Each leg of a rehabilitation exoskeleton hangs from a hip arm that can be slid sideways to suit the user. A sleeve near the front guides it. This part guides its tail, and stops the arm from twisting up or down.

It stands on the inner face of a 20 mm square steel post, and points horizontally toward the middle of the machine. The arm's tail is a fork, open to the rear, with a plastic shoe whose gap is 20.6 mm. Measured from the post's face, the arm and shoe reach out to 67 mm over the range of settings. At the widest setting the shoe's jaws stop 5 mm from that face, and the arm, whose own slot is 26.6 mm high, stops 2 mm from it. The root of the shoe passes 1.5 mm in front of the post's front side, and a cover lies flat on the post's rear side. At the narrowest setting the arm's far face is 64 mm out.

The fork presses up or down with 1,720 N at most. The arm is slid by hand when a new user is fitted. The part sits inside a painted steel frame, behind covers. We build 400 a year.

This is a short cantilever that a plastic fork slides over, so it needs flat parallel faces and a good weld root. A 20 mm square tube fits the 20.6 mm gap with 0.6 mm of play, and its end matches the post's face. I take S235 with a 2 mm wall, which welds to the post without trouble. It is painted with the box; the coat takes up a little of the play, and is smooth enough for a setting that is moved by hand.

It is sawn to 72 mm. The shoe reaches 67 mm at the narrowest setting, so 5 mm of rail is left beyond it, and the fork can't drop off.

At that setting the load is furthest out: 1,720 N × 64 mm = 110 N m at the weld. With its rounded corners the tube's section modulus is 725 mm³, which gives 152 MPa, two thirds of the yield of 235. Two square cuts are all the work; there are no holes. The weld to the post is a 3 mm fillet above and below, which ends short of the shoe's jaws; in front and behind it is dressed flush, to clear the shoe's root and the cover.

The part in build123d (millimetres):

```python
"""Width rail. It keeps the hip arm from twisting up or down; z = 0 is the post's face, and z runs toward the middle of the machine."""

import math
from build123d import *

CORNER_R = 4
BOX_POST, BOX_POST_WALL, BOX_POST_R = 20, 2, 3
RAIL_L = 72


def edges_through(corners, closed=False):
    """Lines through corners (x, y), with an arc at each corner that names a radius (x, y, r)."""
    points, runs = [Vector(*c[:2]) for c in corners], []
    for k, (corner, here) in enumerate(zip(corners, points)):
        if len(corner) < 3:
            runs.append([here])
            continue
        back, on = (points[k - 1] - here).normalized(), (points[(k + 1) % len(points)] - here).normalized()
        half = math.radians(back.get_angle(on)) / 2
        cut = corner[2] / math.tan(half)
        runs.append([here + back * cut, here + (back + on).normalized() * corner[2] * (1 / math.sin(half) - 1), here + on * cut])
    edges = []
    for run, after in zip(runs, runs[1:] + [runs[0] if closed else None]):
        if len(run) == 3:
            edges.append(Edge.make_three_point_arc(*run))
        if after and (after[0] - run[-1]).length > 1e-6:
            edges.append(Edge.make_line(run[-1], after[0]))
    return edges


def upward(edges):
    face = Face(Wire(edges))
    return face if face.normal_at().Z > 0 else -face


def outline(corners):
    return upward(edges_through(corners, closed=True))


def slab(face, start, end, plane=Plane.XY, mode=Mode.ADD):
    extrude(plane.offset(start) * face, amount=end - start, dir=plane.z_dir, mode=mode)


def rounded(w, h, r, at=(0, 0)):
    return outline([(at[0] + a * w / 2, at[1] + b * h / 2, r) for a, b in ((1, 1), (-1, 1), (-1, -1), (1, -1))])


def square_tube(w, h, wall, length, r=CORNER_R):
    slab(rounded(w, h, r), 0, length)
    slab(rounded(w - 2 * wall, h - 2 * wall, r - wall), 0, length, mode=Mode.SUBTRACT)


with BuildPart() as tube:
    square_tube(BOX_POST, BOX_POST, BOX_POST_WALL, RAIL_L, BOX_POST_R)

result = tube.part
```
